Please draw the lever that switches a magnetic chuck on and off. It is pressed across a 24 mm hub and the shaft inside it, through reamed 10 H7 holes, and nothing else pins the two together. At its outer end it takes a bought ball knob, 25 mm across, with an M8 thread 11 deep; the knob's flat is 10 mm short of its centre.

Turning takes up to 9 Nm when the chuck is fully loaded. We'd like the hand force near 50 N, but nothing may reach further than 179 mm from the shaft's axis, knob included. It swings 147° dozens of times a day, in coolant mist. One for each of 200 chucks a year.

The lever is also the cross pin, so it is one piece of 12 mm C45 bar, turned only at the ends and blackened.

The inner 24 mm is 10.03 in diameter, finished to js7. In the H7 holes it is at least 0.006 mm tight. The step up to 12 mm stops it against the hub.

The knob's centre is 145 mm out, so 9 Nm takes 62 N, above the wish. The full reach would still need 54 N, so I keep the shorter lever. At the hub, 62 N on 133 mm gives 8.2 Nm, or 83 MPa in the 10 mm section.

A shoulder at 135 mm seats the knob. Beyond it are a 6.2 mm thread relief and the M8 thread. Both ends have 0.8 mm chamfers, and the inner one leads the press fit in.

CAD program (FreeCAD, mm):

```python
"""Handle."""

import FreeCAD as App
import Part
from FreeCAD import Vector

M8 = (8, 1.25, 6.8)
HUB_D = 24
HANDLE_R = 145
HANDLE_D = 12
CROSS_D = 10
HANDLE_PRESS = 0.03
BALL_SEAT = 10
STUD_RELIEF_D = 6.2
STUD_RELIEF_W = 2.5

shoulder = HANDLE_R - BALL_SEAT
press = Part.makeCylinder((CROSS_D + HANDLE_PRESS) / 2, HUB_D, Vector(0, 0, -HUB_D / 2))
grip = Part.makeCylinder(HANDLE_D / 2, shoulder - HUB_D / 2, Vector(0, 0, HUB_D / 2))
relief = Part.makeCylinder(STUD_RELIEF_D / 2, STUD_RELIEF_W, Vector(0, 0, shoulder))
stud = Part.makeCylinder(
    M8[0] / 2, BALL_SEAT - STUD_RELIEF_W, Vector(0, 0, shoulder + STUD_RELIEF_W)
)
handle = press.multiFuse([grip, relief, stud])

end_edges = [
    e
    for e in handle.Edges
    if e.CenterOfMass.z < -HUB_D / 2 + 0.01 or e.CenterOfMass.z > HANDLE_R - 0.01
]
handle = handle.makeChamfer(0.8, end_edges)

result = handle
Part.show(result)
```
